- Side support of a tilting camera cradle, on the side without a drive. It links the tray under the camera to the tilt pivot.
- Datum: the tilt axis at the cheek's outer face; x inward, y toward the camera's back, z up, in mm.
- Tray: top face at z −35, reaching from y −38 to 24, with 2.9 mm screws from below at x 4.2, y −2 and 17.
- Pivot: a shoulder screw with an M3 thread comes in from outside along the axis. It is undone whenever the cradle is serviced.
- A fixed bearing block stands 1 mm outside the outer face.
- The camera's side is at x 11.
- Load: half of a 0.61 kg cradle at 4 g on landing, about 12 N.
- 100 a year.

With 12 N to carry, stiffness and good threads matter more than strength. The cheek is a 3.5 mm nylon plate that widens from a 14 mm round at the pivot to a 29 mm foot on the tray. A 10 mm hole takes out idle material. Sintering forms plate, boss and feet together.

The pivot screw is undone in service, and threads cut in nylon would wear. So a 9 mm boss, 7.2 mm long, has a 4 mm hole for a knurled brass insert, which also gives the screw's shoulder a hard seat.

The tray's screws stay in place for longer and form their own threads. They run into two feet, 8 × 7 mm and 12 mm high, with 2.3 mm pilot holes. The feet reach x 8.2, which leaves 2.8 mm to the camera. The outer face is flat and keeps the 1 mm gap to the bearing block.

CAD program (OpenSCAD, mm):

```openscad
// Plain cheek. The origin is on the tilt axis in the middle of the cradle, so the outer face lies at x = -70.5; the axes point as in the brief.

$fn = 96;
eps = 0.01;

INSERT_HOLE = 4;
PILOT_29 = 2.3;
PILOT_29_DEEP = 12;
CHEEK_X = 70.5;
CHEEK_T = 3.5;
CHEEK_FOOT = 12;
CAMERA_LOW = -35;
TRAY_FRONT = -8;
TRAY_BACK = 24;
CHEEK_SCREWS = [for (y = [-2, 17]) [CHEEK_X - 4.2, y]];

module cheek_profile() {
    difference() {
        union() {
            circle(7);
            polygon([
                [-7, 0],
                [TRAY_FRONT + 1, CAMERA_LOW],
                [TRAY_BACK - 2, CAMERA_LOW],
                [TRAY_BACK - 2, CAMERA_LOW + 9],
                [6.3, 3]
            ]);
        }
        translate([5, -18]) circle(5);
    }
}

module screw_pilots(depth) {
    for (p = CHEEK_SCREWS)
        translate([p[0], p[1], CAMERA_LOW - eps])
            cylinder(d = PILOT_29, h = depth + eps);
}

// The pilots break through the top of the feet but end blind in the plate.
module plate() {
    difference() {
        translate([CHEEK_X - CHEEK_T, 0, 0])
            rotate([90, 0, 90])
                linear_extrude(CHEEK_T) cheek_profile();
        screw_pilots(PILOT_29_DEEP);
    }
}

module feet() {
    difference() {
        for (p = CHEEK_SCREWS)
            translate([p[0] - 4, p[1] - 3.5, CAMERA_LOW])
                cube([8, 7, CHEEK_FOOT]);
        screw_pilots(CHEEK_FOOT + eps);
    }
}

// One side of the cradle, drawn on the +x side.
module cheek_body() {
    difference() {
        union() {
            plate();
            feet();
            translate([CHEEK_X - 7.2, 0, 0])
                rotate([0, 90, 0]) cylinder(r = 4.5, h = 7.2);
        }
        translate([CHEEK_X, 0, 0])
            rotate([0, 90, 0]) cylinder(d = INSERT_HOLE, h = 16, center = true);
    }
}

mirror([1, 0, 0]) cheek_body();
```
